A water-filled duct holds a drum that turns 90° each way to steer a pool robot. Design the pinion that drives the drum's toothed rim.

Heights are from the top of the shaft's bush. The rim has 58 teeth of module 1.5, 20° pressure angle and a profile shift of -0.3; it lies between 0.5 and 7.3 mm. The axes are 54.75 mm apart. The shaft is 6 mm in diameter and ends at 7.5 mm; from 0.5 mm up it has a flat 2 mm from its axis, and the pinion can rest on the flat's foot. The duct's floor passes over it at 8.3 mm.

The shaft brings up to 0.44 N·m, at about 100 rpm, in short moves. There is no lubricant but pool water, with some grit. The pinion is put on last, by hand, from above, and must come off again for service.

The centre distance leaves 2 x 54.75 / 1.5 - 58 = 15 teeth. So few would be undercut at the root, so the profile is shifted by +0.3, which also matches the rim's -0.3 and keeps the centre distance.

Acetal runs wet without grease and hardly swells. At 0.44 N·m a tooth carries 0.44 / 0.01125 = 39 N. Over a 6.8 mm face that is about 11 MPa at the root, low for acetal.

The bore is 6.04 mm, and its flat, 2.02 mm from the axis, carries the torque. This leaves 0.02 mm all round the 6 mm shaft, so the pinion slides on and off by hand. A bore of 5.94 mm would be too tight for that: 0.06 mm of interference would press the hub on the shaft with about 12 MPa, and over 83 mm² at a friction of 0.2 it would take some 200 N to push the pinion on or pull it off. No screw or clip is needed: the duct's floor stands 1 mm above the pinion and keeps it on.

A ring-shaped groove between hub and teeth, open at the top, evens out the wall so that the teeth don't sink as they cool. The piece is injection moulded in two plates and fed on its hub.

CAD program (CadQuery, mm):

```python
"""Steering pinion, from its underside, which lies 0.5 mm above the top of the shaft's bush."""

import math
import cadquery as cq

BACKLASH = 0.16
DRUM_MODULE = 1.5
STEER_TEETH = 15
DRUM_FACE = 6.8


def tan(degrees):
    return math.tan(math.radians(degrees))


def polar(radius, degrees):
    return radius * math.cos(math.radians(degrees)), radius * math.sin(math.radians(degrees))


def gear(module, teeth, shift, thinner, tip, root):
    """The outline of an involute gear, with a tooth on +x."""
    pitch = module * teeth / 2
    base = pitch * math.cos(math.radians(20))

    def involute(r):
        angle = math.acos(min(base / r, 1))
        return math.tan(angle) - angle

    def flank(r, middle, side):
        half = (math.pi * module / 2 + 2 * shift * module * tan(20) - thinner) / (2 * pitch) + involute(pitch) - involute(r)
        return polar(r, middle + side * math.degrees(half))

    outline = cq.Workplane("XY").moveTo(*flank(root, 0, -1))
    for k in range(teeth):
        middle = 360 * k / teeth
        up, down = ([flank(r, middle, side) for r in (root, (root + 1.2 * tip) / 2.2, tip)] for side in (-1, 1))
        if k > 0:
            outline = outline.lineTo(*up[0])
        outline = outline.threePointArc(up[1], up[2]).lineTo(*down[2]).threePointArc(down[1], down[0])
    return outline.close()


STEER_FLAT = 5

pinion = gear(DRUM_MODULE, STEER_TEETH, 0.3, BACKLASH, DRUM_MODULE * (STEER_TEETH / 2 + 1.3), DRUM_MODULE * (STEER_TEETH / 2 - 0.95)).extrude(DRUM_FACE)

groove = (
    cq.Workplane("XZ")
    .polyline([(5.2, 2.4), (7.6, 2.4), (7.7, DRUM_FACE), (5.1, DRUM_FACE)])
    .close()
    .revolve(360, (0, 0, 0), (0, 1, 0))
)

bore = (
    cq.Workplane("XY")
    .circle(3.02)  # 0.02 clear of the shaft and its flat, to slide on by hand
    .extrude(DRUM_FACE)
    .cut(cq.Workplane("XY").center(0, STEER_FLAT - 0.98).rect(8, 4).extrude(DRUM_FACE))
)

result = pinion.cut(groove).cut(bore)
```
